The soldering head hangs on a vertical shaft that turns. I need the piece that ties the shaft's two bearings to a sliding housing.

Take the housing's underside as zero, up positive. The housing is 30 mm thick and has a 28 mm bore for this piece. The upper bearing, 10 × 22 × 6, lies from 24 to 30; a plate on the housing holds it down. The lower one, 15 × 24 × 5, lies from −119 to −114. A wave spring, 23.6 mm outside and 0.9 mm high when fitted, presses its outer ring downward from above with 30 N. Between the bearings the shaft is 15 mm thick.

The piece moves up and down through a 32 mm hole in a fixed plate. The worst load is 20 N sideways, 240 mm below the lower bearing, as the carriage accelerates, with 36 N of head and tool hanging 45 mm off the axis. Play at the iron's tip matters most. One per machine, 300 a year.

Tip play depends on the ratio of overhang to bearing distance. With both bearings inside the 30 mm housing, that ratio would be about 15. With the lower bearing 120 mm further down it is 240 / 143.5, or 1.7. So this is a long tube.

It is C45 steel, 30 mm outside with a 20 mm bore. The side load puts 20 × (1 + 1.67), about 53 N, on the lower bearing, and the hanging weight adds 36 × 45 / 143.5, about 11 N. At the housing, 117 mm above, the two give 7.5 N·m and about 5 MPa where the tube steps down; the lower end moves about 0.005 mm.

The top 30 mm is turned to 28.04 mm and pressed into the housing until the shoulder meets its underside, which sets the depth without a screw. The upper bearing's seat is bored in the same chucking as this fit, so the two are concentric. But pressing closes that seat by about 0.01 mm, and from a bore of 22.00 mm the bearing would lose most of its running clearance. So the seat is bored to 22.01 to 22.02 mm before pressing, which leaves 22.00 to 22.01 mm for the bearing. The lower seat is 24 mm wide and 6.9 mm deep: bearing, wave spring and 1 mm of cover. Both seats leave 3 mm of wall.

CAD program (OpenSCAD, mm):

```openscad
// R quill. Pressed into the housing up to its shoulder, it takes the lower bearing down to the head.
//
// z points up; z = 0 lies 115 below the housing's underside.

$fn = 96;

eps = 0.01;
LEAD_IN = 0.5;
HOUSING_Z0 = 115;
HOUSING_Z1 = 145;
QUILL_D = 30;
QUILL_BORE = 20;
QUILL_SEAT = 28;
QUILL_PRESS = 0.04;
QUILL_Z0 = -5;
// undersides of the two bearings, and the wave spring as fitted
R_LOW_Z = QUILL_Z0 + 1;
R_TOP_Z = HOUSING_Z1 - 6;
WAVE_H = 0.9;

// A bore from z = 0 up to depth, with a lead-in at its mouth.
module bored(d, depth) {
    rotate_extrude()
        polygon([
            [0, -eps],
            [d / 2 + LEAD_IN + eps, -eps],
            [d / 2, LEAD_IN],
            [d / 2, depth],
            [0, depth]
        ]);
}

r = QUILL_D / 2;
seat = (QUILL_SEAT + QUILL_PRESS) / 2;

module quill() {
    difference() {
        rotate_extrude()
            polygon([
                [0, QUILL_Z0],
                [r - LEAD_IN, QUILL_Z0],
                [r, QUILL_Z0 + LEAD_IN],
                [r, HOUSING_Z0],
                [seat, HOUSING_Z0],
                [seat, HOUSING_Z1 - LEAD_IN],
                [seat - LEAD_IN, HOUSING_Z1],
                [0, HOUSING_Z1]
            ]);

        translate([0, 0, QUILL_Z0 - eps])
            cylinder(d = QUILL_BORE, h = HOUSING_Z1 - QUILL_Z0 + 2 * eps);

        // 6900, held down by the plate on the housing; 22.01 to 22.02 before pressing, which closes it by 0.01
        translate([0, 0, HOUSING_Z1])
            mirror([0, 0, 1])
                bored(22.015, HOUSING_Z1 - R_TOP_Z);

        // 6802; a wave spring on its outer ring preloads both
        translate([0, 0, QUILL_Z0])
            bored(24, R_LOW_Z + 5 + WAVE_H - QUILL_Z0);
    }
}

quill();
```
